- Floor under a UAV's battery. The pack must sit at several places lengthwise, because moving it sets the aircraft's balance.
- Datum: x aft from the wing's leading edge, y from the centreline; mm.
- The tray is bonded onto rails at y ±40, each 5 wide, and a thin web at y 0, between x −184 and −20. The fuselage leaves about 90 of width at the front.
- The pack, 145 x 66 and 1.15 kg, rides on a sled centred at x −129. Two keys under the sled, 60 apart, are each 4 x 24 and 2.7 deep.
- It must shift by one step forward and two aft, 12 each.
- Two straps, 20 wide and 1.5 thick, go round pack and tray at x −166 and −106, where the web is notched 4 deep to let them through.
- Loads: 34 N down in a 3 g pull-up; 43 N lengthwise at launch, where a bungee pulls the 3.2 kg aircraft with 120 N.
- 50 a year, without special tooling.

Everything the tray needs is a flat outline with slots, so it is laser-cut from 3 mm birch plywood. That is stiff for its mass, takes glue well and needs no tool at 50 a year. It measures 164 x 86 mm, enough to cover both rails.

Four sled positions for two keys make eight cross slots, 4.6 x 24.6 mm, which leaves 0.3 mm of play all round. The strips between neighbouring slots are 7.4 mm wide, and the keys bear on them with the 43 N of the launch. At 2.7 mm deep, the keys stay clear of the web under the 3 mm sheet.

The strap slots are 20.4 x 3.5 mm, centred 33.75 mm from the centreline. That is close against the pack's sides and still 2 mm clear of the rails' flanges. A 32 x 52 mm window behind the last slot saves mass.

The model, in build123d:

```python
"""Battery tray."""

from build123d import *

TRAY_T = 3
DECK_W = 86
TRAY_X0 = -184
TRAY_X1 = -20
BATTERY_X = -129
BATTERY_W = 66
SLED_W = 24
SLED_PLAY = 0.3
KEY_T = 4
KEY_SPAN = 60
TRIM_STEP = 12
TRIM_SLOTS = range(-1, 3)
STRAP_XS, STRAP_W, STRAP_T = (-166, -106), 20, 1.5
KEY_XS = (-KEY_SPAN / 2, KEY_SPAN / 2)

with BuildPart() as tray:
    with BuildSketch():
        with Locations(((TRAY_X0 + TRAY_X1) / 2, 0)):
            RectangleRounded(TRAY_X1 - TRAY_X0, DECK_W, 5)
        with Locations(*[(x, y * (BATTERY_W + STRAP_T) / 2) for x in STRAP_XS for y in (-1, 1)]):
            RectangleRounded(STRAP_W + 0.4, 3.5, 0.5, mode=Mode.SUBTRACT)
        with Locations(*[(BATTERY_X + x + k * TRIM_STEP, 0) for x in KEY_XS for k in TRIM_SLOTS]):
            Rectangle(KEY_T + 2 * SLED_PLAY, SLED_W + 2 * SLED_PLAY, mode=Mode.SUBTRACT)
        with Locations((TRAY_X1 - 25, 0)):
            RectangleRounded(32, 52, 8, mode=Mode.SUBTRACT)
    extrude(amount=TRAY_T)

result = tray.part
```
